Where our extending table parts, the side aprons of its two halves stop short of each other, and the gap must not show when it is shut. Design the piece that hides it. Two per table, 120 a year.

Datum: the aprons' outer face (x = 0, outward positive), the split (y = 0), the lower edge (z = 0). The aprons are 22 mm thick and 100 high, with the tabletop directly above. The apron that carries your piece ends at y = 9. The other ends at y = −2 and arrives along y each time the table is shut. Over the last 8 mm, dowels in the tabletop keep it within 0.2 mm sideways. It must never be touched, or the top would not close.

The only load is a knock from a knee. Hands and clothes brush past.

An L-section does both jobs. Its web, 7 mm thick, sits on the end of the carrying apron and is held by two countersunk 4 × 35 screws at z = 25 and 75. Its face, 18 mm wide, crosses the split and laps the other apron by 7 mm.

The face stands 1.5 mm off that apron, well over the 0.2 mm it can wander once they lap. The web stops at y = 2, so 4 mm stays open to the other apron's end and the tops can meet first.

The strip is walnut, because it is in plain view. It is sawn from a planed lath, rebated, and drilled in a jig. The face projects 8 mm, and its two outer corners are rounded to 5 mm for hands and clothes. At 98.5 mm high it ends 1.5 mm below the tabletop.

The part in CadQuery (millimetres):

```python
"""Cover strip. Origin: on the aprons' outer face, lower end. It is rebated to lap the left apron with room to spare."""

import cadquery as cq

APRON_H = 100
APRON_T = 22
APRON_GAP = 2
STRIP_W, STRIP_T, STRIP_R, STRIP_RELIEF = 18, 8, 5, 1.5
STRIP_WEB, STRIP_SCREW_Z = STRIP_W / 2 - APRON_GAP, (25, 75)  # the strip's web is screwed to the right apron's end
SHORT_SCREW = (4, 35)
CLEAR = {3: 3.2, 4: 4.5, 5: 5.5, 10: 11}


def countersunk(body, face, places, screw):
    d = screw[0]
    return body.copyWorkplane(face).pushPoints(places).cskHole(CLEAR[d], 2 * d, 90)


strip = (
    cq.Workplane("XY")
    .polyline([
        (-APRON_T, STRIP_W / 2 - STRIP_WEB),
        (STRIP_RELIEF, STRIP_W / 2 - STRIP_WEB),
        (STRIP_RELIEF, -STRIP_W / 2),
        (STRIP_T, -STRIP_W / 2),
        (STRIP_T, STRIP_W / 2),
        (-APRON_T, STRIP_W / 2),
    ])
    .close()
    .extrude(APRON_H - STRIP_RELIEF)
    .edges("|Z and >X")
    .fillet(STRIP_R)
)
strip = countersunk(
    strip,
    cq.Workplane("XZ", origin=(0, APRON_GAP, 0)),
    [(-APRON_T / 2, z) for z in STRIP_SCREW_Z],
    SHORT_SCREW,
)

result = strip
```
